This propeller lifts one corner of a beginner's racing quadcopter. It turns anticlockwise, seen from above.

- Size class: 3 inches. A body corner stands 40.1 mm from the axis, between 3.5 and 5 mm above the motor's top, and bending brings it up to 1.4 mm nearer.
- Shaft: 1.5 mm plain steel, standing 5 mm out of the motor. The motor's flat top is 12.6 mm across, with two M2 threads 5 mm apart that keen pilots may use.
- It is pushed on and pulled off by hand, without tools, yet holds 18 mN m at full throttle, some 25 mN m for the tenth of a second of a punch, and 2.5 N of thrust.
- Works at 33,000 rpm, and at 39,000 on a freshly charged pack. The craft must reach 60 km/h.
- It hits grass and hard ground often and should bend before it breaks.
- 20,000 a year, plus spares.

Speed sets the pitch: 60 km/h is 16.7 m/s, and 41 mm at 550 turns a second gives 22.5, which leaves room for slip. Three blades reach 38.1 mm and pass the body corner by 2 mm, more than the 1.4 mm of movement.

PA6 is tough in a knock and fills the thin blades, which taper from 1.4 mm inside the hub to 0.6 mm at the tip. Each blade weighs about 0.2 g and at 39,000 rpm pulls outwards with some 60 N, which is about 7.5 MPa at its root.

The bore is 1.52 mm and slides on the shaft. Three ribs with crests at 1.42 mm crush as it goes on. About 40 N of thumb force then holds 40 x 0.75 = 30 mN m. In a punch the motor gives 33 mN m; speeding up its own bell takes about 8, and the 25 left need a grip of 25 / 0.75 = 33 N. That leaves little to spare, so a pilot whose propeller goes on more easily should fit a new one or add the two screws.

The hub is 9.6 mm across, with 1 degree of draft, two screw holes and two cored pockets. A ring gate round the bore fills the blades alike. Its stub stays inside a 0.4 mm recess, so the hub sits flat on its rim.

CAD program (CadQuery, mm):

```python
"""Propeller CCW."""

import math
import cadquery as cq

PROP_SCREW_PITCH = 5  # T-mount: two M2, 5 mm apart
BLADES = 3
HUB_D, HUB_H, HUB_DRAFT = 9.6, 5.5, 1
PROP_BORE = 1.52  # slides on the 1.5 mm shaft
RIB_W, RIB_CREST = 0.15, 1.42  # three ribs in the bore crush on the shaft: about 40 N by thumb, and 30 mN m
PROP_HOLE = 2.1
HUB_POCKET_D, HUB_POCKET_H = 2, 4  # cored from below
HUB_RECESS_D, HUB_RECESS_H = 7.8, 0.4  # the hub seats on the rim round this recess
GATE_D, GATE_SUNK = 2.6, 0.1  # a ring gate round the bore fills the three blades alike; its stub stays inside the recess
LEADING_EDGE, TRAILING_EDGE = 0.5, 0.2  # across their rounds
BLADE = [(2, 3.0, 4.8, -2.8, 0.8, 1.4, 0.3), (7, 3.5, 4.7, -3.7, 0.7, 1.2, 0.4), (12, 3.8, 4.7, -4.4, 0.7, 1, 0.5), (17, 3.9, 4.6, -4.4, 1.4, 0.9, 0.5),
         (22, 3.7, 4.5, -3.9, 2.1, 0.8, 0.4), (27, 3.5, 4.3, -3.3, 2.6, 0.7, 0.3), (32, 2.8, 4.1, -2.6, 2.9, 0.65, 0.2), (36, 1.8, 3.9, -2.2, 3.1, 0.6, 0.1),
         (38, 0.6, 3.7, -2.1, 3.2, 0.6, 0.05)]


def turned(profile):
    """A solid of revolution about z from rows of radius and height."""
    return cq.Workplane("XZ").polyline(profile).close().revolve(360, (0, 0, 0), (0, 1, 0))


CHORD_STEPS = (0, 0.1, 0.3, 0.5, 0.75, 1)
FULLNESS = (0, 0.7, 1, 1, 0.8, 0)  # the aerofoil's swell between its edges, at those steps


def blade_line(row, side, hand):
    """Points across the blade between the centres of its round edges: on its back (side 1), camber line (0) or face (-1)."""
    r, y0, z0, y1, z1, thick, camber = row
    way = cq.Vector(0, y1 - y0, z1 - z0) * (1 / (y0 - y1))
    lead = cq.Vector(r, y0, z0) + way * (LEADING_EDGE / 2)
    trail = cq.Vector(r, y1, z1) - way * (TRAILING_EDGE / 2)
    chord = trail - lead
    points = []
    for t, fullness in zip(CHORD_STEPS, FULLNESS):
        normal = cq.Vector(0, chord.z + 4 * camber * (1 - 2 * t), -chord.y).normalized()
        edge = LEADING_EDGE + (TRAILING_EDGE - LEADING_EDGE) * t
        p = lead + chord * t + cq.Vector(0, 0, 4 * camber * t * (1 - t)) + normal * (side * (edge + (thick - edge) * fullness) / 2)
        points.append(cq.Vector(r, hand * p.y, p.z))
    return points


def hub_hollows():
    """The recess round the gate, and two pockets beside the bore."""
    recess = turned([(0, 0), (HUB_RECESS_D / 2, 0), (HUB_RECESS_D / 2 - 0.1, HUB_RECESS_H), (GATE_D / 2 + 0.05, HUB_RECESS_H), (GATE_D / 2, GATE_SUNK), (0, GATE_SUNK)])
    pocket = cq.Solid.makeCone(HUB_POCKET_D / 2, HUB_POCKET_D / 2 - 0.1, HUB_POCKET_H)
    pockets = (
        cq.Workplane("XY")
        .polarArray(PROP_SCREW_PITCH / 2 + 0.1, 90, 360, 2)
        .eachpoint(lambda loc: pocket.moved(loc))
    )
    return recess.union(pockets)


hand = 1

sections = []
for row in BLADE:
    back, middle, face = (blade_line(row, side, hand) for side in (1, 0, -1))
    lead, trail = (
        cq.Edge.makeThreePointArc(back[k], middle[k] + cq.Vector(0, hand * nose / 2, 0), face[k])
        for k, nose in ((0, LEADING_EDGE), (-1, -TRAILING_EDGE))
    )
    sections.append(cq.Wire.assembleEdges([
        cq.Edge.makeSpline(back, parameters=CHORD_STEPS),
        trail,
        cq.Edge.makeSpline(face, parameters=CHORD_STEPS),
        lead,
    ]))
blade = cq.Workplane(obj=cq.Solid.makeLoft(sections))

r, draft = HUB_D / 2, HUB_H / 2 * math.tan(math.radians(HUB_DRAFT))
prop = turned([(0, 0), (r - draft, 0), (r, HUB_H / 2), (r - draft, HUB_H - 0.2), (r - draft - 0.2, HUB_H), (0, HUB_H)])
for k in range(BLADES):
    prop = prop.union(blade.rotate((0, 0, 0), (0, 0, 1), k * 360 / BLADES))

ribs = (
    cq.Workplane("XY")
    .polarArray(RIB_CREST / 2, 90, 360, BLADES)
    .rect(RIB_W, RIB_W, centered=(False, True))
    .extrude(HUB_H)
)
bore = cq.Workplane("XY").circle(PROP_BORE / 2).extrude(HUB_H).cut(ribs)
screw_holes = (
    cq.Workplane("XY")
    .polarArray(PROP_SCREW_PITCH / 2, 0, 360, 2)
    .circle(PROP_HOLE / 2)
    .extrude(HUB_H)
)
prop = prop.cut(bore).cut(screw_holes).cut(hub_hollows())

result = prop
```
